- Job: the upright of a fixed pedestal that carries a palletising robot.
- Datum: the floor, and the robot's vertical turning axis.
- Below: a round floor plate, top face at 30 mm, with a 300 mm hole in the middle.
- Above: a round top plate, underside at 450 mm, with a 200 mm hole.
- Six upright ribs, 20 mm thick, will be cut to meet its outside, every 60°.
- Room: stay within 700 mm across. Eight M20 screw ends come through the top plate on an 800 mm circle.
- Load: 23 kN down, 30 kN m overturning in an emergency stop, 11 kN m of twist.
- Stiffness: 14 kN m of steady overturning may tilt the top by 0.06 mrad at most, without help from the ribs.
- Indoors, dry, dusty.
- 1,200 a year.

Stiffness sets the size here, not strength. The robot turns, so the overturning moment comes from every side, and a round tube is equally stiff all round.

I take 508 × 12.5 tube. Its second moment is 5.98 × 10⁸ mm⁴, so 14 kN m over 420 mm tilts the top by 0.047 mrad. A 406 × 12.5 tube would give 0.093 and fail. At 30 kN m the bending stress is only 30 × 10⁶ / 2.35 × 10⁶ = 13 MPa, so S235 is ample, and it welds readily to the plates and ribs.

The piece is sawn square to 420 mm, the distance between the plates, and needs no other machining. At 508 mm across it covers both plate holes and stays well inside the screw circle.

The part in CadQuery (millimetres):

```python
"""Pedestal column."""

import cadquery as cq

PEDESTAL_H = 480
PLATE_T = 30
COLUMN = (508, 12.5)


def ring(outer, inner, low, high):
    return (
        cq.Workplane("XY", origin=(0, 0, low))
        .circle(outer / 2)
        .circle(inner / 2)
        .extrude(high - low)
    )


def make_pedestal_column():
    return ring(COLUMN[0], COLUMN[0] - 2 * COLUMN[1], PLATE_T, PEDESTAL_H - PLATE_T)


result = make_pedestal_column()
```
